- Job: side wall of a cable-climbing robot's hood, behind a carrying handle. It is the operator's panel and carries a motor driver inside.
- Datum: y along the robot from the hood's front face, z up from the cable's axis.
- It joins two aluminium bulkheads whose facing sides lie at y = 102 and 418. The hood ends below at z = -135; the sloping skin above leaves room up to z = 10.9.
- The handle, 18 mm thick, runs at z = -88, with 40 mm between it and the wall.
- Panel parts: pilot lamp, main switch and two plug sockets with M12 threads; an emergency stop with an M16 thread and a 24 mm head. Nuts are 15 and 19 mm across. One socket takes the short arming lead from the slope above the wall's rear end.
- Driver inside: 100 x 70 x 22 mm, two M4 threads 80 mm apart.
- Outdoors, in rain. 20 a year.

The wall closes a fixed opening and holds light parts, so it is a flat 2 mm sheet of 5052, 316 x 146 mm, laser cut with every hole. 5052 welds well to the bulkheads.

The layout follows the hand. Lamp, stop, main switch and one socket stand in a row at z = -30, 49 mm above the handle's upper side, so a hand on the handle doesn't press them. The stop sits at y = 240, with 21 mm or more between its head and its neighbours. The main socket is at y = 350, away from the buttons, and the arming socket at y = 392, z = -70, near the end where its lead arrives.

The driver goes below the row, on two 4.5 mm holes at z = -93. Its case then ends at z = -58, 18 mm under the stop's nut, and 7 mm above the wall's lower edge. Panel holes are 12.2 and 16.2 mm, 0.2 over the threads.

The wall's lower edge is free and lies 38 mm below the handle's underside, where fingers meet it. Left sharp from the laser it could cut a hand, so it has a 0.3 mm chamfer on both sides.

The part in FreeCAD (millimetres):

```python
"""Left wall, drawn flat: X is the brief's y, Y is its z, and Z points into the hood from the wall's outer face."""

from math import atan2, cos, tan
import FreeCAD as App
import Part
from FreeCAD import Vector

LENGTH = 520
END_LENGTH = 102
SKIN = 2
EDGE_BREAK = 0.3  # chamfer on the cut edge that a hand meets
ROOF_X, ROOF_Z = 74, 150
LOBE_X, LOBE_Z, LOBE_R = 226, -88, 80
EAVE_Z = LOBE_Z + LOBE_R
SLOPE = atan2(ROOF_Z - EAVE_Z, LOBE_X - ROOF_X)
SPLIT_Z = -135
WALL_X = 205
PANEL_Z, PANEL_Y = -30, {"lamp": 195, "stop": 240, "main": 280, "socket": 350}
LOOP_SOCKET = (392, -70)
UPPER_DRIVER = (250, -93)
DRIVER_HOLES = 80
SOCKET_D = 12
CLEAR = {3: 3.4, 4: 4.5, 5: 5.5, 6: 6.6}


def pair(distance, centre=(0, 0)):
    return [(centre[0] - distance / 2, centre[1]), (centre[0] + distance / 2, centre[1])]


def block(xs, ys, zs):
    return Part.makeBox(xs[1] - xs[0], ys[1] - ys[0], zs[1] - zs[0], Vector(xs[0], ys[0], zs[0]))


def roof_z(x):
    return ROOF_Z - (abs(x) - ROOF_X) * tan(SLOPE)


def side_wall(holes):
    """The recessed wall behind a handle; X runs along the cable."""
    wall = block((END_LENGTH, LENGTH - END_LENGTH), (SPLIT_Z, roof_z(WALL_X) - SKIN / cos(SLOPE)), (0, SKIN))
    # the free lower edge, on both sides
    lower = [e for e in wall.Edges if abs(e.CenterOfMass.y - SPLIT_Z) < 0.01 and e.BoundBox.XLength > SKIN]
    wall = wall.makeChamfer(EDGE_BREAK, lower)
    for diameter, points in holes:
        wall = wall.cut([Part.makeCylinder(diameter / 2, SKIN, Vector(x, y, 0)) for x, y in points])
    return wall


row = [(PANEL_Y[name], PANEL_Z) for name in ("lamp", "main", "socket")]

result = side_wall([(SOCKET_D + 0.2, row + [LOOP_SOCKET]), (16.2, [(PANEL_Y["stop"], PANEL_Z)]), (CLEAR[4], pair(DRIVER_HOLES, UPPER_DRIVER))])
Part.show(result)
```
